A sausage stuffer's piston has an air valve, and this is its moving part; 3,000 a year. It lets air out as the piston comes down on the mince, and shuts when meat reaches it.

Heights are from the piston's flat lower face, upward. The piston has a 90-degree conical seat, 19 mm across at the face. Above it is an 11 mm chamber up to 16, then a 7 mm guide hole up to 20, where the boss ends. A slot 4 mm wide, cut right across the boss from 8 up, lets the air out. A spring in the chamber, 7.2 mm inside and 8.4 outside, pushes the valve open and is 14 mm long when open. Above the boss a knurled M4 × 10 screw, with a 3 mm plain neck and a 16 mm head, limits the opening and comes out by hand for washing.

Lift is 1.5 mm. Shut, nothing may stand below the piston's face. Meat presses with up to 3.7 bar.

The valve lives in meat and is taken apart for washing, so I turn it from 304 stainless bar and passivate it.

The head is 16 mm across with a 45-degree cone that matches the seat. Shut, it lies 0.5 mm inside the piston's face; open, it stands 1 mm out, where rising meat meets it first. At 3.7 bar the meat holds it shut with 0.37 × 201 mm² = 74 N.

The stem is 6.8 mm, free in the 7 mm guide and inside the spring, which rests on the flat top of the head. It is 18 mm long, so at full opening its end is level with the boss and the screw's head stops it there.

The end is tapped M4, with the first 3 mm opened to 4.2 mm for the screw's plain neck. A slot 2 mm wide and 0.8 mm deep in the head takes a coin, which stops the pin turning while the screw is undone.

CAD program (CadQuery, mm):

```python
"""Vent pin, stem up. z = 0 is the flat top of its head, 2 mm above the piston's face when the valve is open."""

from math import radians, tan
import cadquery as cq

VENT_H = 20
VENT_LIFT = 1.5
VENT_SINK, VENT_HEAD, VENT_CONE, VENT_LAND, VENT_STEM, VENT_TAP, VENT_DRILL, VENT_RELIEF, COIN_DEPTH = 19, 16, 2, 1, 7, 12, 15, 3, 0.8
VENT_OPEN = (VENT_SINK - VENT_HEAD) / 2 + VENT_CONE - VENT_LIFT  # the top of the valve's head, above the piston's face
VENT_L = VENT_H - VENT_OPEN
DRIVER_SLOT = 2


def turned(*points):
    """Revolves an outline of (radius, z) about Z."""
    return cq.Workplane("XZ").polyline(points).close().revolve(360, (0, 0, 0), (0, 1, 0))


def drilled(d, depth, thread, thread_depth):
    """A blind hole down from z = 0, with the drill's point; a thread is at its major diameter."""
    mouth = [(thread / 2, 0), (thread / 2, -thread_depth), (d / 2, -thread_depth)]
    return turned((0, 0), *mouth, (d / 2, -depth), (0, -depth - d / 2 / tan(radians(59))))


# Shut, its head lies inside the piston's face; a coin holds it while the screw is turned
head, stem, face = VENT_HEAD / 2, VENT_STEM / 2 - 0.1, -VENT_CONE - VENT_LAND
pin = (
    turned((0, face), (head, face), (head, -VENT_CONE), (head - VENT_CONE, 0), (stem, 0), (stem, VENT_L), (0, VENT_L))
    .cut(cq.Workplane("XY", origin=(0, 0, face)).box(VENT_HEAD + 2, DRIVER_SLOT, 2 * COIN_DEPTH))
    .cut(drilled(3.3, VENT_DRILL, 4, VENT_TAP).translate((0, 0, VENT_L)))
    .cut(cq.Workplane("XY", origin=(0, 0, VENT_L)).circle(2.1).extrude(-VENT_RELIEF))  # for the screw's plain neck
)

result = pin
```
